Under a machine's floor, a 15 mm plate with a ball nut hangs between two upright hangers, 12 mm thick, and needs a support at each of its four corners. Take the corner where the plate's underside meets the hanger's inner face. The plate's M5 screw comes down 20 mm from that face; the hanger's two M5 screws come through it 24 mm below the plate, 18 mm apart. The hanger's leg is 30 mm wide and ends 36 mm below the plate. When the lift runs against its stop, the nut presses the plate down with 1.4 kN, or 350 N at each corner. With four in a machine, 48 are needed a year.

Each corner needs a small bracket that is square, since it sets the nut plate at right angles to the hangers. A milled L does that better than a bent one, whose angle and inside radius vary.

It is 30 mm wide, like the hanger's leg. The top leg is 28 mm long and 9 mm thick, the upright leg 36 mm high and 10 mm thick, with R5 between them. With the load at the very tip, 18 mm from the upright leg, the root sees 350 x 18 / 405 = 16 MPa.

All three M5 threads go right through, so there are no blind holes to tap. The same load tries to turn the bracket about its lower edge, 12 mm below the two side screws. They then share 350 x 28 / 12 = 820 N, far below their clamping force.

The piece is milled from a sawn 6061 block, tapped in a jig, tumbled and anodised.

The model, in OpenSCAD:

```openscad
// Angle.

$fn = 96;

nut_plate_z = 9;
hanger_z = -27;
hanger_leg = 30;
angle_l = 28;
angle_t = 10;
angle_top_t = 9;
angle_hole_z = -15;
angle_fillet = 5;
screw_d = 5;
hole_y = 9;
nut_plate_screw_x = -20;
eps = 0.01;

low = hanger_z - nut_plate_z;

module profile() {
    offset(r = -angle_fillet) offset(delta = angle_fillet)
        polygon([
            [0, 0],
            [-angle_l, 0],
            [-angle_l, -angle_top_t],
            [-angle_t, -angle_top_t],
            [-angle_t, low],
            [0, low]
        ]);
}

// A through hole, cut along -z.
module drill(d, depth) {
    translate([0, 0, -depth - eps])
        cylinder(d = d, h = depth + 2 * eps);
}

difference() {
    rotate([90, 0, 0])
        linear_extrude(hanger_leg, center = true)
            profile();

    // Angle screws
    for (y = [-hole_y, hole_y])
        translate([0, y, angle_hole_z - nut_plate_z])
            rotate([0, 90, 0])
                drill(screw_d, angle_t);

    // Nut plate screw
    translate([nut_plate_screw_x, 0, 0])
        drill(screw_d, angle_top_t);
}
```
